In a robot vacuum, a plastic duct open at its foot stands on the chassis floor and leads air to the fan. The joint between them must not leak, and this part has to close it.

Sizes are from the middle of the duct's front edge, seen from above, in mm:

- The duct's outline runs 47 to either side, straight back to 27.8, then inward to 24 either side at 50.1. Its front corners have a radius of 3, the others 10.
- The duct's wall is 2 thick at the foot. A window 82 wide in its front leaves only a strip 5 high between window and foot.
- Two screws, 50.5 to either side and 20.8 back, pull the duct down onto two posts of the chassis, which stop its foot 1.0 above the flat floor.
- Pressure inside is 4,000 Pa below the room's.
- Dry, dusty air at room temperature.
- The clamping must not bend the duct, which has no screws in front or behind.
- 200,000 a year, fitted by hand.

Only two screws hold the duct, so the seal must give way under a light load and still fill the gap at the far front and back. Soft closed-cell foam does this; a solid rubber ring would lift the duct between its screws, and open-cell foam, squeezed so little, would let air through. The foam may press with 20 kPa at most when squeezed by a third: that is 10 N under the whole wall, and lifts the strip under the front window by about 0.1 mm.

The ring is cut 1.5 mm thick and squeezed to the 1.0 mm gap, by a third. A floor or a foot that isn't quite flat may add 0.3 mm to the gap, and the foam is still squeezed by 0.2 mm; at 0.5 mm it would only touch, and leak. When the fan runs, the room's pressure pushes the duct down, but the posts under its screws take that load, so the foam's own squeeze must seal the joint.

Its outside follows the duct's outline. It is 4 mm wide: 2 mm lie under the wall and 2 mm inside it, so the ring is less floppy when it is laid and glued to the foot. A steel-rule die cuts it from sheet in one stroke.

The model, in FreeCAD:

```python
"""Duct gasket, flat on z = 0. The middle of the duct's front edge lies at (0, 69.2), and y runs toward the back."""

import math

import FreeCAD as App
import Part
from FreeCAD import Vector

DUCT_X = 47
DUCT_FRONT = 69.2
DUCT_BACK = 119.3


def outline(*corners):
    """A polygon through (x, y, radius)."""
    points = [Vector(x, y, 0) for x, y, radius in corners]
    arcs = []
    for i, (x, y, radius) in enumerate(corners):
        point = points[i]
        before = (points[i - 1] - point).normalize()
        after = (points[(i + 1) % len(points)] - point).normalize()
        inward = (before + after).normalize()
        half = before.getAngle(after) / 2
        setback = radius / math.tan(half)
        middle = point + inward * (radius / math.sin(half) - radius)
        arcs.append((point + before * setback, middle, point + after * setback))

    edges = []
    for i, arc in enumerate(arcs):
        edges.append(Part.Arc(*arc).toShape())
        edges.append(Part.LineSegment(arc[2], arcs[(i + 1) % len(arcs)][0]).toShape())
    return Part.Face(Part.Wire(edges))


def symmetric(*corners):
    """A polygon from its left half."""
    return outline(*corners, *[(-corner[0], *corner[1:]) for corner in reversed(corners)])


def duct_plan(grow=0):
    return symmetric((DUCT_X + grow, DUCT_FRONT - grow, max(3 + grow, 1)), (DUCT_X + grow, 97 + 0.4 * grow, 10 + grow), (24 + 0.4 * grow, DUCT_BACK + grow, 10 + grow))


thickness = 1.5
up = Vector(0, 0, thickness)

result = duct_plan().extrude(up).cut(duct_plan(-4).extrude(up))
Part.show(result)
```
